- Carries the two halves of a mower's front track wheel, one on each side of a bearing housing, and turns with them at up to 133 rpm.
- Datum: the middle of the housing.
- Bearings: two 6204 (20 × 47 × 14 mm, inner ring 28.6 mm outside), outer faces 23 mm to each side.
- Wheels: 20 mm bores. Each hub starts against a bearing's inner ring; the outboard one ends at 70 mm, the inboard one at 94 mm.
- Each wheel is held by a 6 mm thick M12 washer and an M12 lock nut 14.4 mm high.
- Load: 3.9 kN across the shaft in full reverse, half on each wheel, about 50 mm from the datum.
- Wet soil and grit. 600 a year.

One nut at each end should clamp the wheel, the bearing's inner ring and the shaft into a solid stack, so no keys or circlips are needed. A collar 26 mm in diameter and 18 mm long in the middle takes that clamping. It stays below the 28.6 mm of the inner rings, clear of the seals.

The bearing seats are 20.012 mm, a light interference. Beyond them the shaft drops to 19.94 mm, so that bearings and wheels slide on easily. The full diameter stops 4 mm short of each hub's end and the M12 stud begins 3 mm short, so the washer always presses on the wheel and not on the shaft. Each stud stands 24 mm out of its hub, 3.6 mm more than washer and nut.

Bending at a bearing's centre is 1,950 × 34 = 66 N m, or 84 MPa on 20 mm. C45 carries that while rotating. It is turned from bar, one end at a time, and zinc-plated with the bearing seats masked: 8 µm of zinc would bring them to 20.028 mm and more than double their interference.

CAD program (CadQuery, mm):

```python
"""Idler shaft."""

import cadquery as cq

BEARING_W = 14
ABUTMENT_D = 26
JOURNAL_D = 20.012
HOUSING_HALF = 23
INNER_IDLER = (91, 94)
IDLER_STUD = 24
OUTER_IDLER = (70, 70)


def idler_journal(seat):
    """One end of the idler shaft: bearing seat, wheel seat and M12 stud."""
    shoulder, end = HOUSING_HALF - BEARING_W, seat + IDLER_STUD
    return [(ABUTMENT_D / 2, shoulder), (JOURNAL_D / 2, shoulder), (JOURNAL_D / 2, HOUSING_HALF - 0.5), (9.97, HOUSING_HALF), (9.97, seat - 4), (9, seat - 3),
            (6, seat - 3), (6, end - 1.2), (4.8, end)]


inner, outer = ([*idler_journal(seat), (0, seat + IDLER_STUD)] for _, seat in (INNER_IDLER, OUTER_IDLER))
shaft = (
    cq.Workplane("XZ")
    .polyline([(r, -z) for r, z in inner[::-1]] + outer)
    .close()
    .revolve(360, (0, 0, 0), (0, 1, 0))
)

result = shaft
```
